This plate joins the running gear of a pallet truck's drive end. Datum: steering axis, X towards the forks. Sizes in mm; 300 a year.

- Slewing ring below: 280 outside, eight M10 on a 254 circle, first on X. Its turning inner ring carries six 16 mm screw heads on a 190 circle, 7 above the ring's top.
- Steering reducer above: pilot 56, four M6 on an 80 circle, first straight outwards, centre 171 out at 112.5°. Gear centres can't be adjusted.
- Power pack: four M8, 100 square, about (-20, -225).
- M6: (170 and 230, ±303); also 180 out at 112.5°, 62 to each side. M4: (200, 0 and ±240).
- Cable holes 36: (66, -292), (-10, 262), (-112, -160), (282, 286).
- Welded skirt below, 8 thick: 644 wide outside, X -165 to 320, front corners cut 120 at 45°.
- Loads: wheel 8 kN up; lift cylinder 37 kN down at X 370, through welded brackets.

The gears decide how this plate is made. Their centres can't be adjusted, so the two seats must be true to each other after the frame has been welded. I laser-cut the plate from 15 mm S355 with the reducer's opening 2 mm undersize. In the welded frame, one set-up mills a seat of 280.1 mm, 2 mm deep, for the slewing ring and a bore of 56.1 mm for the reducer.

The turning screw heads sweep a circle of 206 mm. The middle hole is 216 mm, which leaves 5 mm all round and still covers the ring's race.

The outline runs along the middle of the skirt's 8 mm wall. That leaves a 4 mm ledge outside for the weld. S355 suits the cylinder's 37 kN, which hangs beyond the rear edge, and 15 mm gives the M8 and M6 screws ample thread without nuts underneath. Cable holes are plain 36 mm rounds for grommets.

CAD program (OpenSCAD, mm):

```openscad
// Drive plate.

$fn = 192;
eps = 0.01;

CLEAR_10 = 11;
SKIRT_NOSE = -165;
SKIRT_HALF = 322;
SKIRT_CORNER = 120;
SKIRT_T = 8;
PLATE_LOW = 330;
PLATE_T = 15;
POST_FRONT = 320;
SLEW_OUT = 280;
SLEW_RACE = 222;
SLEW_OUT_PCD = 254;
MODULE = 3;
GEAR_TEETH = 96;
PINION_TEETH = 18;
SLEW_SEAT = 2;
PILOT_PLAY = 0.1;
STEER_ANGLE = 112.5;
REDUCER_PCD = 80;
REDUCER_PILOT = 56;
STEER_R = MODULE * (GEAR_TEETH + PINION_TEETH) / 2;
NIP_HALF = 47;
PUMP_AT = [-20, -225];
PUMP_HOLES = 100;
BATTERY_X = 200;
BATTERY_HALF = 255;
FLOOR_WAYS = [[66, -292], [-10, 262], [-112, -160], [282, 286]];  // hose, far and near sensors, charging leads
FLOOR_WAY = 36;
BEND_R = 10;

function ring(pcd, count) =
    [for (k = [0 : count - 1]) pcd / 2 * [cos(k * 360 / count), sin(k * 360 / count)]];

function grid(a, b) = [for (s = [-1, 1], t = [-1, 1]) [s * a / 2, t * b / 2]];

function skirt_path(inset, front) =
    let (x = SKIRT_NOSE + inset, y = SKIRT_HALF - inset, cut = SKIRT_CORNER - 0.586 * inset)
    [[front, y], [x + cut, y], [x, y - cut], [x, cut - y], [x + cut, -y], [front, -y]];

module holes(places, d) {
    for (p = places) translate(p) circle(d = d);
}

// The skirt's bends are rounded, the front corners stay sharp.
module outline() {
    difference() {
        offset(r = BEND_R) offset(delta = -BEND_R)
            polygon(skirt_path(SKIRT_T / 2, POST_FRONT + 2 * BEND_R));
        translate([POST_FRONT, -SKIRT_HALF]) square([3 * BEND_R, 2 * SKIRT_HALF]);
    }
}

module plan() {
    difference() {
        outline();
        circle(d = SLEW_RACE - 6);
        holes(ring(SLEW_OUT_PCD, 8), CLEAR_10);

        // steering reducer and nip guard
        rotate(STEER_ANGLE) {
            translate([STEER_R, 0]) {
                circle(d = REDUCER_PILOT + PILOT_PLAY);
                holes(ring(REDUCER_PCD, 4), 6);
            }
            holes([for (s = [-1, 1]) [180, s * (NIP_HALF + 15)]], 6);
        }

        // pump
        translate(PUMP_AT) holes(grid(PUMP_HOLES, PUMP_HOLES), 8);

        // battery clamps and slides
        translate([BATTERY_X, 0]) {
            holes(grid(60, 2 * (BATTERY_HALF + 48)), 6);
            holes([for (y = [-240, 0, 240]) [0, y]], 4);
        }

        // cable ways
        holes(FLOOR_WAYS, FLOOR_WAY);
    }
}

translate([0, 0, PLATE_LOW])
difference() {
    linear_extrude(PLATE_T) plan();
    // slewing ring's seat
    translate([0, 0, -eps]) cylinder(d = SLEW_OUT + PILOT_PLAY, h = SLEW_SEAT + eps);
}
```
